A stone lifter's steering handle turns on two pivots, and this plate is the one that also ends its swing. Datum is the pivot axis, seen from the frame's side with the operator to the right: the plate is welded to a steel channel end that reaches from 32 mm left to 44 mm right and from 12 mm below to 13 mm above, and on its other face it takes an M10 pivot screw and the 32 mm flange of a bush. A round stop of 13 mm diameter turns with the handle 24 mm from the axis, reaches 7 mm into the plate, and must halt at 72 and 153 degrees counter-clockwise from the right; someone leaning on the handle brings 134 N·m against it. Nothing may reach 56 mm below the axis. Yearly need: 300, for outdoor use.

The stop can run inside the plate, so one curved slot gives both ends of the swing and no extra lugs are needed. The slot is 14 mm wide for the 13 mm stop. Its centre line runs from 73.2 to 151.8 degrees, because the stop's smaller radius lets it travel 1.2 degrees further at each end. The slot's inner edge lies 17 mm from the axis, 1 mm clear of the bush's flange.

At 24 mm, 134 N·m becomes 5.6 kN, or 5,600 / (13 × 7) = 62 MPa on the slot's end. S235 of 10 mm takes that and gives the M10 screw a full diameter of thread.

The outline, 92 × 58 mm, stands 8 mm beyond the channel at each side and 6 mm below it, a ledge for the weld. Above the slot 9 mm of steel remains. The plate is laser-cut, and the pivot is tapped in a jig after welding, then it is powder coated.

The part in FreeCAD (millimetres):

```python
"""Stop plate. The far pivot; its slot ends the handle's swing just past the end settings."""

import math

import FreeCAD as App
import Part
from FreeCAD import Vector

BEAM_W = 76
BEAM_Z = 58
PIVOT_X = -6
PIVOT_Z = 70
ARM_ANGLE = 40
SECTOR_T = 10
SETTINGS = (-25, 0, 25, 50)  # degrees above the working angle; the last stows the handle when off the hook
OVERRUN = 3  # the stops lie so many degrees past the end settings, so that the spring-loaded plunger that locks the handle at its other pivot can reach the end holes
SWING = (SETTINGS[0] - OVERRUN, SETTINGS[-1] + OVERRUN)
STOP_R = 24
STOP_ANGLE = 60
STOP_HEAD = 13
STOP_SLOT = 14


def polar(radius, angle):
    a = math.radians(angle)
    return Vector(radius * math.cos(a), radius * math.sin(a), 0)


spare = math.degrees((STOP_SLOT - STOP_HEAD) / 2 / STOP_R)
start = STOP_ANGLE + ARM_ANGLE + SWING[0] + spare
end = STOP_ANGLE + ARM_ANGLE + SWING[1] - spare
middle = (start + end) / 2
inner = STOP_R - STOP_SLOT / 2
outer = STOP_R + STOP_SLOT / 2
start_tip = polar(STOP_R, start) + polar(STOP_SLOT / 2, start - 90)
end_tip = polar(STOP_R, end) + polar(STOP_SLOT / 2, end + 90)

outline = Part.Wire([
    Part.Arc(polar(outer, start), polar(outer, middle), polar(outer, end)).toShape(),
    Part.Arc(polar(outer, end), end_tip, polar(inner, end)).toShape(),
    Part.Arc(polar(inner, end), polar(inner, middle), polar(inner, start)).toShape(),
    Part.Arc(polar(inner, start), start_tip, polar(outer, start)).toShape(),
])
slot = Part.Face(outline).extrude(Vector(0, 0, SECTOR_T))

plate = Part.makeBox(
    BEAM_W + 16, 58, SECTOR_T,
    Vector(-PIVOT_X - (BEAM_W + 16) / 2, BEAM_Z - PIVOT_Z - 6, 0),
)
corners = [
    e for e in plate.Edges
    if e.BoundBox.ZLength > SECTOR_T / 2 and e.BoundBox.YMin > 0
]
plate = plate.makeFillet(25, corners)
plate = plate.cut(slot)
plate = plate.cut(Part.makeCylinder(5, SECTOR_T))

result = plate
Part.show(result)
```
